Each suction cup of a vacuum gripper hangs on a bought nipple, and this part holds that nipple in a thin resin tube. The tube ends in a flat face 14 mm across, the datum, from which a smooth seat of 11.8 mm runs 6.7 mm up; from below comes the nipple, with a G1/8 stud 7.5 mm long above a hexagon 14 mm across flats, sealed by an O-ring of 11 mm bore and 1.3 mm cord. It is tightened with 1 N m, the cup can pull 14 N, the air is at -0.6 bar, and a year's need is 320.

The ring seals well only if its gap is held closely, and a printed face can't promise that. So both stops are turned in aluminium.

A 14 mm flange, 0.8 mm thick, seats on the tube's end. Below it a nose stands 1 mm out, and the hexagon stops on that. The 1.3 mm cord is squeezed to 1 mm, or 23%, and the 11.4 mm nose stretches the ring slightly and keeps it centred.

Above the flange the shank is glued 6.2 mm deep into the seat, with 0.5 mm left for spare glue. At 11.4 mm across it keeps 0.8 mm of metal outside the G1/8 thread, and 0.7 mm under the knurl. Tightening puts 1 N m / 5.7 mm = 175 N on some 220 mm² of glue, under 1 MPa.

The bush is 8 mm long and tapped right through, so the 7.5 mm stud never bottoms before the hexagon seats. Bevels of 0.3 mm ease the shank into the tube and the ring over the nose.

The model, in FreeCAD:

```python
"""Thread bush. Origin at the lower end of the nose, with z up into the tube; the datum, the tube's end, lies at z = 1.8.
Tapped G1/8 right through. The flange stops on the tube's end, and the nipple's hexagon on the nose below it,
so that the O-ring's gap lies between turned faces. The shank's knurl, which keys it in the glue, isn't drawn:
it is pressed 0.1 mm deep, and its crests stand 11.6 mm across"""

import FreeCAD as App
import Part
from FreeCAD import Vector

G18_D = 9.73
RING_GAP = 1
BUSH_D, BUSH_L, BUSH_FLANGE, BUSH_EDGE = 11.4, 8, 0.8, 0.3
ELBOW_D = 14

bush = Part.makeCylinder(BUSH_D / 2, BUSH_L)
bush = bush.makeChamfer(BUSH_EDGE, [e for e in bush.Edges if isinstance(e.Curve, Part.Circle)])
flange = Part.makeCylinder(ELBOW_D / 2, BUSH_FLANGE, Vector(0, 0, RING_GAP))
bush = bush.fuse(flange).removeSplitter()
bush = bush.cut(Part.makeCylinder(G18_D / 2, BUSH_L))

result = bush
Part.show(result)
```
